Please design the wall that closes the rear of a welded machine plinth and stiffens its cross head. Heights are from the floor. The deck's underside is at 214 mm. The two end plates stand 1356 mm apart, and the wall fits between them. Two side walls, 660 mm over their outer faces, butt against its front. Two foot plates, 140 mm wide and 20 mm thick, meet it at 75 to 95 mm height, with their middles 254 mm either side of centre.

Outriggers on the end plates can each push up with 2.7 kN, 1192 mm from centre. Assume that this wall may have to carry the bending alone. Keep at least 15 mm off the floor. Hands and pallet trucks come near it in a dry hall. We build 300 a year.

The job is a deep, narrow beam between two end plates, so a flat plate on edge does it. Its length is the 1356 mm between them. I make it 194 mm high, which leaves 20 mm to the floor.

At the side wall the outrigger's moment is 2.7 kN x (1192 - 330) mm = 2.3 kN m. A plate 6 mm thick and 194 mm high has a section modulus of 37 600 mm³, so the stress is 62 MPa even if the wall works alone. S235 has ample reserve.

It is laser cut, with no holes and no bends, since everything that meets it is welded on. The long edges are broken by 0.3 mm on both faces, because hands touch them and powder coat thins on a sharp edge.

The part in FreeCAD (millimetres):

```python
"""Back wall."""

import FreeCAD as App
import Part
from FreeCAD import Vector

EDGE_BREAK, LONG_EDGE = 0.3, 50  # on cut edges that a hand meets; in plates and panels, on edges and holes over this size
PLINTH_LOW = 20
DECK_Z = 220
PLATE = 6
HEAD_W = 1380
HEAD_END_T = 12
WALL_H = DECK_Z - PLATE - PLINTH_LOW


def plate(length, width, t):
    """A rectangular plate about its middle, on z = 0."""
    return Part.makeBox(length, width, t, Vector(-length / 2, -width / 2, 0))


def back_wall_blank():
    return plate(HEAD_W - 2 * HEAD_END_T, WALL_H, PLATE)


blank = back_wall_blank()

piece = blank.makeChamfer(EDGE_BREAK, [edge for edge in blank.Edges if edge.Length > LONG_EDGE])

result = piece
Part.show(result)
```
